A draw-wire sensor measures the height of a greenhouse spray boom at each of its two lifts. Design the point where the wire's end clip hooks onto the boom. The 1 mm wire comes straight down to the middle of the boom's top face, a flat 2 mm steel wall 50 mm wide, and the clip needs a hole about 6 mm across with its centre 12 mm above that face. The only load is the sensor's light spring pull, upward, over 450 mm of boom travel. The place is wet, the boom is painted, and 20 are needed a year.

The pull is only a light spring, so the eye is sized by the clip and the weld. It's a small tab of 2 mm S235, the same steel and thickness as the boom's wall, so both heat alike when they're welded and one coat of paint covers both.

The tab is 16 mm wide with a round top about a 6 mm hole. That leaves 5 mm of steel round the hole, and the clip can swing over the rounded end without catching a corner. The hole's lower edge is 9 mm above the boom, which keeps the clip clear of the weld at the foot.

A laser cuts outline and hole together. A screwed eye would need a hole in the boom's top face, where water stands; a welded tab leaves the tube closed there.

The model, in build123d:

```python
"""Wire eye. The height encoder's wire clips into it.
The origin is the hole's centre, and y runs down to the boom's top face."""

from build123d import *

WIRE_EYE_W, WIRE_EYE_UP = 16, 12
SHEET_T = 2
CUT = Mode.SUBTRACT


def holes(d, points):
    """Round holes in the sketch that is being drawn."""
    with Locations(*points):
        Circle(d / 2, mode=CUT)


width = WIRE_EYE_W
length = WIRE_EYE_UP
t = SHEET_T
hole = 6

with BuildPart() as part:
    with BuildSketch():
        Circle(width / 2)
        Rectangle(width, length, align=(Align.CENTER, Align.MIN))
        holes(hole, [(0, 0)])
    extrude(amount=t)

result = part.part
```
